- Holds two aluminium plates of a robot's vacuum tool parallel, 52 mm apart.
- Four pillars per tool, 204 × 52 mm apart; 1,200 a year.
- Each plate is fixed by an M6 × 20 screw per pillar, driven from outside. About 10.5 mm of each screw reaches past the plate.
- The pillars' centres lie 12 mm from the plates' long edges.
- The front plate carries up to 18 kg, sometimes sideways. Braking can double that: about 90 N across each pillar.
- The tool's weight counts against the robot's payload.
- Customers take the frame apart to add fixtures.

Weight counts and the load is small, so the pillar is plain 6061-T6 round bar, turned to length and tapped. It needs no finish.

At 18 mm across it stays 3 mm inside the plates' edges and gives each plate a broad seat round the screw. Bending is slight: 90 N × 26 mm on a section of 573 mm³ is 4 MPa.

The length of 52 mm is the plates' distance. Both ends are faced square, and the four pillars of a tool must be equally long within 0.1 mm, because their lengths decide whether the plates lie parallel.

Each end has an M6 thread 13 mm deep. The screw fills 10.5 of it, nearly twice its diameter, which suits aluminium that is unscrewed now and then. Both ends are alike, so it can't be fitted upside down.

The model, in CadQuery:

```python
"""Tool pillar."""

import cadquery as cq

LEAD_IN = 0.5
PITCH = 1
PILLAR_D = 18
PILLAR_LENGTH = 52
SCREW_D = 6
THREAD_DEPTH = 13
TAP_DRILL = SCREW_D - PITCH
DRILL_DEPTH = THREAD_DEPTH + 2 * PITCH

# pillar with a lead-in at each end
pillar = (
    cq.Workplane("XY")
    .circle(PILLAR_D / 2)
    .extrude(PILLAR_LENGTH)
    .faces("<Z or >Z")
    .edges()
    .chamfer(LEAD_IN)
)

# base screw
pillar = pillar.faces("<Z").workplane().cboreHole(TAP_DRILL, SCREW_D, THREAD_DEPTH, DRILL_DEPTH)

# plate screw
pillar = pillar.faces(">Z").workplane().cboreHole(TAP_DRILL, SCREW_D, THREAD_DEPTH, DRILL_DEPTH)

result = pillar
```
